Inside the tail of a small underwater vehicle, the 2.5 mm tether must be anchored so that a 110 N snatch from aft never reaches its sealed entry further forward. The anchor stands on a 4 mm deck with two 3.4 mm holes: one on the centre line, taken as the datum, the other 14.5 mm forward and 6 mm to port. The tether arrives along the centre line from a guide that ends 21 mm aft, at about deck level, and leaves forward along the deck on the port side. It shouldn't be bent tighter than three diameters. The roof slopes down toward the tail: it is nearly 18 mm above the deck at the datum and 13 mm at 10 mm aft of it. Shell bosses 11.5 mm across stand 19 mm to each side of the datum. It works wet, in fresh or sea water; two a year.

Squeezing a thin tether hard enough to hold 110 N would damage it, so friction round a post does most of the work. The bollard is 16 mm across, which bends the tether's centreline at 9.25 mm, or 3.7 diameters. A turn and a third with friction of 0.25 leaves 110 / e^(0.25 × 8.4) ≈ 13.5 N.

A foot beside the bollard holds that remainder. Its groove is 3 mm wide but only 2 mm deep, so it presses the 2.5 mm tether flat by 0.5 mm. A rim that flares by 2 mm keeps the turn from climbing off.

Bollard and foot are one PETG print, standing on the foot; the groove is narrow enough to bridge. One screw passes down the bollard's middle, directly under the load. Its head sits in a 6.4 mm well, 6 mm above the deck, level with the other screw's seat on the foot, so both screws are the same length. The whole stands 12.5 mm high.

The part in FreeCAD (millimetres):

```python
"""Tether clamp. A bollard on z, with a foot that presses the tether onto the deck after its turn."""

import FreeCAD as App
import Part
from FreeCAD import Vector

CLEAR = {2: 2.4, 2.5: 2.9, 3: 3.4, 4: 4.5}  # clearance holes, ISO 273
TETHER_D = 2.5
CLAMP = (18.5, 12, 6)
CLAMP_SCREWS = [(0, 0), (14.5, 6)]
CLAMP_BITE = 0.5
CLAMP_WELL_D = 6.4
BOLLARD_D, BOLLARD_H, BOLLARD_RIM = 16, 9.5, 2  # a turn and a third round it leave the clamp an eighth of the tether's pull
WRAP_R = (BOLLARD_D + TETHER_D) / 2

foot = Part.makeBox(*CLAMP)
corners = [e for e in foot.Edges
           if abs(e.CenterOfMass.x - CLAMP[0]) < 1e-6 and abs(e.CenterOfMass.z - CLAMP[2] / 2) < 1e-6]
foot = foot.makeFillet(3, corners)

rim_r = BOLLARD_D / 2 + BOLLARD_RIM
clamp = foot.multiFuse([
    Part.makeCylinder(BOLLARD_D / 2, BOLLARD_H),
    Part.makeCone(BOLLARD_D / 2, rim_r, BOLLARD_RIM, Vector(0, 0, BOLLARD_H)),
    Part.makeCylinder(rim_r, 1, Vector(0, 0, BOLLARD_H + BOLLARD_RIM)),
]).removeSplitter()

# the groove is shallower than the tether is thick
r = (TETHER_D + CLAMP_BITE) / 2
top = TETHER_D - CLAMP_BITE
h = top - r
x0, x1, y = WRAP_R - r, WRAP_R + r, -CLAMP[1]
slot = Part.Wire([
    Part.LineSegment(Vector(x0, y, -h), Vector(x0, y, h)).toShape(),
    Part.Arc(Vector(x0, y, h), Vector(WRAP_R, y, top), Vector(x1, y, h)).toShape(),
    Part.LineSegment(Vector(x1, y, h), Vector(x1, y, -h)).toShape(),
    Part.Arc(Vector(x1, y, -h), Vector(WRAP_R, y, -top), Vector(x0, y, -h)).toShape(),
])
clamp = clamp.cut(Part.Face(slot).extrude(Vector(0, 2 * CLAMP[1], 0)))

for sx, sy in CLAMP_SCREWS:
    clamp = clamp.cut(Part.makeCylinder(CLEAR[3] / 2, CLAMP[2] + 2, Vector(sx, sy, -1)))
clamp = clamp.cut(Part.makeCylinder(CLAMP_WELL_D / 2, BOLLARD_H, Vector(0, 0, CLAMP[2])))

result = clamp.removeSplitter()
Part.show(result)
```
